This is the upper housing of a robot vacuum's charging dock, 60,000 a year. From the dock's centre on the floor, with the robot arriving from -y, it stands on a round-ended base of 122 x 41 mm at z 5. Two posts at (±38, 0) carry a 90 x 28 mm circuit board, top face z 57.6; 2.9 mm screws come up through both to z 67. Three infrared diodes at y 6.5 and x 0 and ±10 shine toward -y through a 60 x 14 mm window centred at z 61, and the robot must tell a narrow middle beam from a left and a right one. A power socket with an M8 thread sits in the +x end at z 18, and clamps about 2.5 mm of wall. A 3 mm light pipe comes up at (20, 5). The dock may be 85 mm high and is used indoors.

One moulded ABS cup can hold window, socket and optics, and clamp the board. It is 71 mm tall, up to z 76, with 2 mm walls that lean one degree, enough to draw so deep a shape.

Two bosses hang from the roof down to the board. The screws from below pass through post and board and bite 9.4 mm into them, so the same two screws close the dock and clamp the board, and none shows.

The beams are separated by walls that also hang from the roof and stop 0.3 mm above the board. Two baffles stand between the diodes, 1.5 mm thick at the roof and 1.2 mm at the foot. Ahead of them a mask leaves a slit for the middle beam, which the draft widens from 1.5 mm at the roof to 1.8 mm at the foot, and an opening on each side that starts where the outer diode sits, so each outer beam goes mainly to its own side. A diode has some width, though: one of 3 mm spills about 5 degrees across the centre, within the middle beam, which then spreads about 7 degrees to each side.

The +x end is thicker inside and has a shallow round recess outside, which gives the socket a flat seat. Slides form this and the window.

CAD program (OpenSCAD, mm):

```openscad
// Dock shell.

$fn = 96;
eps = 0.01;

DRAFT = 0.6;
WALL = 2;
CORNER_R = WALL / 2;

BOARD_T = 1.6;
DOCK = [122, 41, 76];
DOCK_BASE_Z = [1, 5];
DOCK_LAMP = [20, 5];
DOCK_DIMPLE = [0, 0];
DOCK_SCREWS = [[38, 0], [-38, 0]];
DOCK_BOARD_Z = 56;
DOCK_WINDOW = [30, 54, 68];
JACK_Z = 18;
BEAM_X = 10;
MASK_Y = -12.6;
SLIT = 1.5;
SIDE_BEAM_X = 22;
BIG = [2.3, 3.2, 6.2];

width = DOCK[0];
depth = DOCK[1];
height = DOCK[2];
foot = DOCK_BASE_Z[1];
end = width / 2 - depth / 2;
ceiling = height - 2.5;

// How far a drafted wall leans over that height.
function slant(height, draft = DRAFT) = height * tan(draft);

// A drafted wall's section, from x = back out to x = r at the start, with a rounded top edge.
function section(r, start, top, round_r, draft = 1, back = 0, steps = 24) =
    let (c = r - slant(top - round_r - start, draft) - round_r / cos(draft))
    concat(
        [[back, start], [r, start]],
        [for (i = [0:steps])
            let (a = draft + (90 - draft) * i / steps)
            [c + round_r * cos(a), top - round_r + round_r * sin(a)]],
        [[back, top]]
    );

// The taut solid round two upright round ends.
module slot() {
    hull()
        for (x = [-end, end])
            translate([x, 0, 0]) children();
}

module flipped() {
    children();
    mirror([1, 0, 0]) children();
}

module body() {
    slot()
        rotate_extrude($fn = 192)
            polygon(section(depth / 2, foot, height, 1.5));
}

module cavity() {
    start = foot - eps;
    lean = slant(eps, 1);
    intersection() {
        slot()
            rotate_extrude($fn = 192)
                polygon(section(depth / 2 - WALL + lean, start, ceiling, CORNER_R));
        // flat wall behind the jack
        translate([0, depth, 0])
            rotate([90, 0, 0])
                linear_extrude(height = 2 * depth)
                    polygon(section(width / 2 - 3.3 + lean, start, ceiling, CORNER_R, back = -width));
    }
}

// A round recess that narrows from its mouth down.
module recess(r, mouth, deep, draft) {
    translate([0, 0, mouth - deep])
        cylinder(h = deep + eps, r1 = r - slant(deep, draft), r2 = r + slant(eps, draft), $fn = 192);
}

module window() {
    half = DOCK_WINDOW[0];
    low = DOCK_WINDOW[1];
    high = DOCK_WINDOW[2];
    translate([0, -12, 0])
        rotate([90, 0, 0])
            linear_extrude(height = depth - 12)
                offset(r = 3) offset(delta = -3)
                    translate([-half, low]) square([2 * half, high - low]);
}

module boss(root, top, screw) {
    lean = slant(root - top);
    translate([0, 0, top])
        cylinder(h = root - top + eps, r1 = (screw[2] - lean) / 2, r2 = (screw[2] + lean) / 2);
}

// Pilot holes with a lead-in.
module pilot(mouth, bottom, screw) {
    r = screw[0] / 2;
    rotate_extrude()
        polygon([
            [0, mouth - eps],
            [r + 0.3, mouth - eps],
            [r + 0.3, mouth],
            [r, mouth + 0.4],
            [r - slant(bottom - mouth), bottom],
            [0, bottom]
        ]);
}

// A drafted wall that hangs from the ceiling.
module rib(x0, x1, y0, y1) {
    w = x1 - x0;
    d = y1 - y0;
    h = ceiling + eps - (DOCK_BOARD_Z + BOARD_T + 0.3);
    translate([(x0 + x1) / 2, (y0 + y1) / 2, ceiling + eps])
        mirror([0, 0, 1])
            linear_extrude(height = h, scale = [1 - 2 * slant(h) / w, 1 - 2 * slant(h) / d])
                square([w, d], center = true);
}

// The walls between the dock's three beams, and the mask ahead of them.
module baffles() {
    half = 0.75;
    flipped() {
        rib(BEAM_X / 2 - half, BEAM_X / 2 + half, MASK_Y, 13);
        rib(SLIT / 2, BEAM_X, MASK_Y - half, MASK_Y + half);
        rib(SIDE_BEAM_X, DOCK_WINDOW[0] + 2, MASK_Y - half, MASK_Y + half);
    }
}

difference() {
    union() {
        difference() {
            body();
            slot() recess((depth - 7.5) / 2, height, 0.5, 10);
            cavity();
            window();
        }
        for (p = DOCK_SCREWS)
            translate(p) boss(ceiling, DOCK_BOARD_Z + BOARD_T, BIG);
        baffles();
    }

    for (p = DOCK_SCREWS)
        translate(p) pilot(DOCK_BOARD_Z + BOARD_T, height - 3, BIG);

    // jack
    translate([width / 2 - 1, 0, JACK_Z])
        rotate([0, 90, 0]) cylinder(h = 2, d = 11);
    translate([width / 2 - 5, 0, JACK_Z])
        rotate([0, 90, 0]) cylinder(h = 5, d = 8.2);

    // lamp
    translate([DOCK_LAMP[0], DOCK_LAMP[1], height - 3])
        cylinder(h = 3, d = 3.1);

    translate(DOCK_DIMPLE) recess(3 / 2, height - 0.5, 0.5, 10);
}
```
